A welding robot keeps its encoder counts with two cells on a small circuit board, and this door closes the opening in the rear panel and carries that board, so that both come out together. Measured from the opening's centre on the panel's outer face, the opening is 88 mm wide and 68 high, M4 threads lie in the panel at 51.5 mm to either side, and neighbours leave a field of 118 by 88 mm. The board is 84 × 64 × 1.6 mm, has 3.2 mm holes at ±38 and ±28 mm, and must lie with its near face 6 mm inside the panel's outer face, clear of metal behind its solder joints. It weighs well under 200 g with its cells. The door sees workshop dust and some spatter, is opened every few years, and is needed 400 times a year.

The door has to cover the opening, reach the two threads and hold the board at a set depth. A flat plate does all three, so I cut it by laser from 2 mm DC01 and paint it.

At 114 × 84 mm it laps the opening by 13 mm at the sides, where the screws are, and by 8 mm above and below. Two 4.5 mm holes take the M4 screws.

The board stands on four bought M3 standoffs, 8 mm long, pressed into the door. Flush with its outer face, they reach 6 mm past the inner one, which is the depth asked for. Their 4.2 mm holes sit at ±38 and ±28 mm. They are drilled in a jig, to a true size for the press fit. The board then passes the opening with 2 mm to spare on every side.

The part in OpenSCAD (millimetres):

```openscad
// Battery door. z = 0 is its outer face and +z points into the box, so the panel's outer face is at z = 2.

$fn = 96;
eps = 0.01;

clearance_m4 = 4.5;

box_t = 2;
door = [114, 84];
door_r = 5;
door_screws = [[-51.5, 0], [51.5, 0]];
board_holes = corners(38, 28);
standoff_d = 4.2;

function corners(a, b) = [[a, b], [-a, b], [-a, -b], [a, -b]];

module rounded(size, r) {
    offset(r) square(size - 2 * [r, r], center = true);
}

// Cuts a pattern of through holes.
module drill(at, d) {
    for (p = at)
        translate([p[0], p[1], -eps])
            cylinder(d = d, h = box_t + 2 * eps);
}

difference() {
    linear_extrude(box_t) rounded(door, door_r);
    drill(door_screws, clearance_m4);
    drill(board_holes, standoff_d);
}
```
